This piece joins the elbow reducer's output to the left cheek of the robot's lower arm. It passes on 204 N m at peak, in both directions.

Set z = 0 on the output's face, positive outward. The output is 85 mm across and stands 16 mm clear of its case. It has 16 M4 threads on a 77 mm circle, the first at 0°, and a 4 mm pin hole at 11.25° on the same circle. The case is sunk in a 110 mm bore in the elbow housing, whose face turns past the cheek at z = -3.

The cheek has a 114 mm bore and a face at z = 8 with six M5 threads on a 127 mm circle, the first at 30°. That face lies in a recess 140 mm across. A bearing in the opposite cheek also holds the joint, so the cheek's bore can sit some hundredths of a millimetre off the reducer's axis.

A 38 mm shaft comes through the middle. Its pulley, 56.2 mm across with a 62 mm flange at the outer end, is already on it when this piece is fitted. The pulley starts at z = 11.5, and the belt at z = 13.2; the belt runs off toward 90°. Make 400 a year.

Two centres that don't quite agree meet in this hub, so only one of them may be tight. A recess 2.5 mm deep fits closely over the 85 mm output. The spigot in the cheek is 113.85 mm in a bore of 114, and its 0.15 mm of play lets the arm settle on the opposite bearing before the outer screws are tightened.

Friction then carries the torque. Sixteen M4 screws at 4.5 kN give 16 × 4,500 × 0.15 × 0.0385 = 416 N m. Six M5 at 7.2 kN on the outer circle give 411 N m. Both are twice the peak. The 4 mm pin only clocks the hub.

Its outer face lies at z = 12.5, which leaves 0.7 mm to the belt, so the M4 heads are sunk. The M5 heads stand proud: one lies between the belt's two runs, the others outside the belt. The 66 mm bore clears the shaft, and passes over the pulley's flange with 2 mm all round.

It is turned from a 6061-T6 billet with both pilots in one chucking, so that they share one axis. The bolt circles are milled.

The part in build123d (millimetres):

```python
"""J3 hub."""

import math
from dataclasses import dataclass
from build123d import *

UP, DOWN, FRONT, REAR, LEFT, RIGHT = (Vector(v) for v in ((0, 0, 1), (0, 0, -1), (1, 0, 0), (-1, 0, 0), (0, 1, 0), (0, -1, 0)))
LEAD_IN = 0.5
HUB_PLAY = 0.15  # lets the cheek settle on the bearing opposite before the outer screws are tightened
CLEARANCE = {3: 3.4, 4: 4.5, 5: 5.5, 6: 6.6}
SINK = {3: 6, 4: 8, 5: 10, 6: 11}
DOWEL_LENGTH = {3: 8, 4: 10, 5: 10}
FORK_HALF = 60
J3_HUB_SEAT = 68
J3_HUB_BORE = 114


@dataclass(frozen=True)
class Reducer:
    d: float
    ring: float  # thickness of the bolted ring
    pcd: float
    screw: int
    screws: int
    body: float
    length: float  # from the ring's back to the output face
    out_d: float
    out_pcd: float
    out_screw: int
    out_screws: int
    shaft: float
    bore: float
    shaft_ends: tuple
    dowel: int  # in the output face
    dowel_pcd: float
    dowel_angles: tuple


J3 = Reducer(110, 22, 102, 4, 12, 85, 38, 85, 77, 4, 16, 38, 29, (-9, 62), 4, 77, (11.25,))
J3_HUB_D = 138
J3_HUB_PCD = 127


def stand(at, way=UP):
    """The place at a point, with z along way."""
    return Plane(at, x_dir=LEFT if abs(way.X) > 0.9 else (FRONT - way * way.X), z_dir=way).location


def circle_of(at, way, pcd, count, start=0):
    return [(stand(at, way) * Rot(0, 0, start + 360 * k / count) * Pos(pcd / 2, 0)).position for k in range(count)]


def contour(circles, grow=0):
    """The face inside a string drawn anticlockwise round circles (x, y, r); a negative r is a hollow."""
    circles = [(x, y, r + grow) for x, y, r in circles]
    following = circles[1:] + circles[:1]
    headings = [math.atan2(b[1] - a[1], b[0] - a[0]) + math.asin((a[2] - b[2]) / math.dist(a[:2], b[:2])) for a, b in zip(circles, following)]
    touch = lambda c, t: Vector(c[0] + c[2] * math.sin(t), c[1] - c[2] * math.cos(t))
    edges = []
    for k, (here, there) in enumerate(zip(circles, following)):
        come, go = headings[k - 1], headings[k]
        if here[2]:
            turn = (go - come) % math.tau if here[2] > 0 else -((come - go) % math.tau)
            edges.append(Edge.make_three_point_arc(touch(here, come), touch(here, come + turn / 2), touch(here, go)))
        edges.append(Edge.make_line(touch(here, go), touch(there, go)))
    return Face(Wire(edges))


def rounded(points):
    """The face inside an anticlockwise polygon whose corners (x, y, r) are rounded."""
    circles = []
    for before, here, after in zip(points[-1:] + points[:-1], points, points[1:] + points[:1]):
        r, corner = (here[2] if len(here) > 2 else 0), Vector(here[:2])
        a, b = (Vector(before[:2]) - corner).normalized(), (Vector(after[:2]) - corner).normalized()
        centre = corner + (a + b) * (r / abs(a.cross(b).Z)) if r else corner
        circles.append((centre.X, centre.Y, r if b.cross(a).Z > 0 else -r))
    return contour(circles)


def spun(points, at=(0, 0, 0), way=UP, angle=360):
    """A solid of revolution from corners (r, z, edge radius)."""
    return stand(at, way) * Solid.revolve(Plane.XZ * rounded(points), angle, Axis.Z)


def chamfered(points):
    """A lathe profile of corners (r, z, chamfer), as plain points."""
    out = []
    for before, here, after in zip(points[-1:] + points[:-1], points, points[1:] + points[:1]):
        size, corner = (here[2] if len(here) > 2 else 0), Vector(here[:2])
        out += [corner + (Vector(p[:2]) - corner).normalized() * size for p in (before, after)] if size else [corner]
    return [(round(p.X, 4), round(p.Y, 4)) for p in out]


def section(points):
    """The half section that a lathe profile revolves."""
    return Plane.XZ * rounded(chamfered(points))


@dataclass
class Drilled:
    """Drilled holes, or reamed ones for dowels; sink: (diameter, depth) of a counterbore."""
    points: list
    way: Vector
    d: float
    depth: float
    sink: tuple = ()
    ream: bool = False
    above: float = 1

    def shapes(self):
        r = self.d / 2
        bottom = [(0, -self.depth - 1 - 0.36 * r), (r - 0.1, -self.depth - 1), (r - 0.1, -self.depth)] if self.ream else [(0, -self.depth - 0.36 * r)]
        mouth = [(r, -self.sink[1]), (self.sink[0] / 2, -self.sink[1]), (self.sink[0] / 2, self.above)] if self.sink else [(r, self.above)]
        return [spun([*bottom, (r, -self.depth), *mouth, (0, self.above)], p, self.way) for p in self.points]


def screw_holes(points, way, m, thick, sunk=0):
    return Drilled(points, way, CLEARANCE[m], thick + 0.5, (SINK[m], sunk) if sunk else ())


def output_dowels(unit, at, way):
    return [p for angle in unit.dowel_angles for p in circle_of(at, way, unit.dowel_pcd, 1, angle)]


def dowel_holes(unit, at, way, depth=0):
    """Reamed from the side "way" into the piece that lies on a reducer's output."""
    return Drilled(output_dowels(unit, at, way), way, unit.dowel, depth or DOWEL_LENGTH[unit.dowel] / 2 + 0.5, ream=True)


def machine(features):
    """Cuts the features from the part being built."""
    add([shape for feature in features for shape in feature.shapes()], mode=Mode.SUBTRACT)


C = LEAD_IN
J3_HUB_THICK, J3_HUB_RIM = 12.5, J3_HUB_SEAT - FORK_HALF
J3_HUB = [(33, 0, C), (J3.out_d / 2 + 0.01, 0), (J3.out_d / 2 + 0.01, -2.5, C), (50, -2.5, C), (50, 0.5), (J3_HUB_BORE / 2 - HUB_PLAY / 2, 0.5, C), (J3_HUB_BORE / 2 - HUB_PLAY / 2, J3_HUB_RIM),
          (J3_HUB_D / 2, J3_HUB_RIM, C), (J3_HUB_D / 2, J3_HUB_THICK, C), (33, J3_HUB_THICK, C)]
J3_HUB_WORK = [
    screw_holes(circle_of((0, 0, J3_HUB_THICK), UP, J3.out_pcd, J3.out_screws), UP, 4, J3_HUB_THICK, 4.5),
    screw_holes(circle_of((0, 0, J3_HUB_THICK), UP, J3_HUB_PCD, 6, 30), UP, 5, J3_HUB_THICK - J3_HUB_RIM),
    dowel_holes(J3, (0, 0, J3_HUB_THICK), UP, J3_HUB_THICK + 0.5),
]
profile = J3_HUB
features = J3_HUB_WORK

with BuildPart() as piece:
    revolve(section(profile), Axis.Z)
    if features:
        machine(features)

result = piece.part
```
